A firefighting robot's electronics need one carrier that slides in through a 524 mm wide opening and leads their heat away. Datum: middle of its rear edge; x forward, y left.

Rails, 40 wide, run at y ±165 from x 20 to 560. Hooks at x 90 and 500 have walls at y ±255 and lips 16 above the rails. The hatch meets the rear edge with M6 screws at y ±70 and ±210, 7.5 above the rails.

Units, length × width at (x, y):
- controllers 170×110 (450, ±62), (450, ±186)
- contactor 60×60 (65, −10)
- fuses 80×40 (67, −120); 60×36 (65, 55), (65, 110)
- converter 190×100 (235, 193)
- radio 190×90 (235, −96)
- fuse block 70×150 (290, 35)
- return bar 60×90 (175, 85)
- relay 50×40 (65, 195)
- distributor 120×90 (250, −196)

Each takes two M5 screws, at ±(length/2 + 8, width/2 − 12). A board takes M3 on 120×86 round (90, −196). Total 13 kg; 60 a year.

Heat must travel through the carrier into the hatch and rails, so I use solid 6061-T6 plate, laser-cut, with the rear edge milled flat to bed on the hatch.

At 15 mm thick it slides under the hooks with 1 mm to spare. It also leaves 4.5 mm of metal above and below each M6 thread in the rear edge. Those threads are 16 mm deep.

The plate is 560 mm long, the full reach of the rails. Its 508 mm width leaves 8 mm a side in the opening and 1 mm at each hook wall. The front corners are cut back 10 mm over 30 mm, so the tray finds its way between the hooks.

All 28 unit screws go into blind M5 threads, 9.5 mm deep, and the board into four M3 threads. The underside stays whole where it lies on the rails, and no nut has to be reached from below.

The model, in CadQuery:

```python
"""Electronics tray. Its rear edge, the brief's datum, lies here at x -760, so each x is 760 less than in the brief; z 0 is the top face."""

import cadquery as cq

SIDES = (1, -1)
PITCH = {3: 0.5, 4: 0.7, 5: 0.8, 6: 1, 8: 1.25, 10: 1.5, 12: 1.75, 16: 2, 20: 2.5}
HULL_REAR = -760
TRAY = (560, 508)
TRAY_T = 15
TRAY_SCREWS = (-210, -70, 70, 210)
ELECTRICS = {"Motor controller": ((170, 110, 70), [(-310, y) for y in (-186, -62, 62, 186)]),
             "Main contactor": ((60, 60, 75), [(-695, -10)]), "Main fuse": ((80, 40, 45), [(-693, -120)]), "Branch fuse": ((60, 36, 40), [(-695, 110), (-695, 55)]),
             "Converter": ((190, 100, 55), [(-525, 193)]), "Radio computer": ((190, 90, 60), [(-525, -96)]), "Fuse block": ((70, 150, 50), [(-470, 35)]),
             "Return bar": ((60, 90, 35), [(-585, 85)]), "Drive relay": ((50, 40, 45), [(-695, 195)]), "Bus distributor": ((120, 90, 40), [(-510, -196)])}
BOARD_HOLES = (120, 86)
HULL_BOARD_AT = (-670, -196)


def corners_of(length, width):
    return [(a * length / 2, b * width / 2) for a in SIDES for b in SIDES]


def shifted(spots, by):
    return [(a + by[0], b + by[1]) for a, b in spots]


def drilled(mouths, diameter, depth):
    """Holes from each mouth, a point on a workplane whose normal points out of the piece."""
    return mouths.circle(diameter / 2).extrude(-depth)


def tapped(mouths, size, depth):
    """Blind threads, drilled two pitches deeper."""
    return drilled(mouths, size, depth).union(drilled(mouths, size - PITCH[size], depth + 2 * PITCH[size]))


def unit_screws(name):
    (long, wide, _), _ = ELECTRICS[name]
    return [(s * (long / 2 + 8), s * (wide / 2 - 12)) for s in SIDES]


UNIT_SCREWS = [p for name, (_, spots) in ELECTRICS.items() for spot in spots for p in shifted(unit_screws(name), spot)]

front, side = HULL_REAR + TRAY[0], TRAY[1] / 2
half = [(HULL_REAR, side), (front - 30, side), (front, side - 10)]
top = cq.Workplane("XY")
rear = cq.Workplane("ZY", origin=(HULL_REAR, 0, -TRAY_T / 2))

result = (
    cq.Workplane("XY")
    .polyline(half + [(x, -y) for x, y in half[::-1]])
    .close()
    .extrude(-TRAY_T)
    .edges("|Z")
    .fillet(4)
    .cut(tapped(top.pushPoints(UNIT_SCREWS), 5, 9.5))
    .cut(tapped(top.pushPoints(shifted(corners_of(*BOARD_HOLES), HULL_BOARD_AT)), 3, 7.5))
    .cut(tapped(rear.pushPoints([(0, y) for y in TRAY_SCREWS]), 6, 16))
)
```
